- The rear floor of a control cabinet. It ties the cabinet to the machine's base and lets cables down into it.
- Datum: centre of the cable opening in the base's 3 mm top sheet, 170 mm across the cabinet and 70 front to back.
- Cabinet walls, inner faces: 185.5 to left and right, 158 in front, 148 behind.
- Under the top sheet, tubes fill the space left of 107.5 and behind 70; nothing can pass into the sheet there.
- Eleven cables, 3 to 7 mm thick, go down side by side.
- The cabinet weighs about 50 kg and is jolted when the machine is rolled.
- Cabinet and base need an earth bond here.
- Yearly need: 100.

Rolling jolts go through this floor into the base, so it is 3 mm S235, thicker than a cover needs. It is a flat laser-cut sheet, 371 x 306, that fills the space between the walls and is welded to those in front and behind.

The cable way is 150 x 50 with 10 mm corners. That leaves a 10 mm margin inside the base's opening all round, so cables meet this edge and not the one below; a rubber trim covers it. Eleven cables at 11 mm pitch fit in one row.

Four M6 holes hold the cabinet down. Their pattern, 240 x 140, is shifted 30 to the right and 20 forwards. Centred on the opening, its left holes would lie over the side tube and its rear ones at the rear tube's edge. A separate M5 hole, 110 right and 50 behind the centre, takes the earth lug.

Without these five holes the floor could be neither screwed down nor earthed. The four for M6 are 6.6 mm wide and lie 90 left and 150 right of the centre, at 90 in front and 50 behind; the earth lug's is 5.5 mm wide. The cabinet is painted, so the floor's upper face is masked around the earth hole: the lug must lie on bare steel.

The part in OpenSCAD (millimetres):

```openscad
// Rear floor.

$fn = 96;

BASE_D = 950;
CABINET_W = 375;
TUNNEL_END = 640;
CABINET_T = 2;
FLOOR_T = 3;
CABINET_IN = CABINET_W - 2 * CABINET_T;
FLOOR_WAY_Y = 800;
FLOOR_WAY = [150, 50];  // cable opening to the base
FLOOR_WAY_R = 10;
FLOOR_SCREWS = [for (x = [-90, 150], y = [-90, 50]) [x, y]];  // from the opening's centre; clear of the base's tubes
FLOOR_EARTH = [110, 50];  // masked for coating
CLEARANCE_M5 = 5.5;  // screw holes by thread
CLEARANCE_M6 = 6.6;

FRONT = TUNNEL_END + CABINET_T - FLOOR_WAY_Y;
REAR = BASE_D - CABINET_T - FLOOR_WAY_Y;

module pane(size, radius) {
    offset(r = radius)
        square([size.x - 2 * radius, size.y - 2 * radius], center = true);
}

module bores(diameter, places) {
    for (p = places)
        translate(p) circle(d = diameter);
}

linear_extrude(FLOOR_T)
    difference() {
        translate([-CABINET_IN / 2, FRONT])
            square([CABINET_IN, REAR - FRONT]);
        pane(FLOOR_WAY, FLOOR_WAY_R);
        bores(CLEARANCE_M6, FLOOR_SCREWS);
        bores(CLEARANCE_M5, [FLOOR_EARTH]);
    }
```
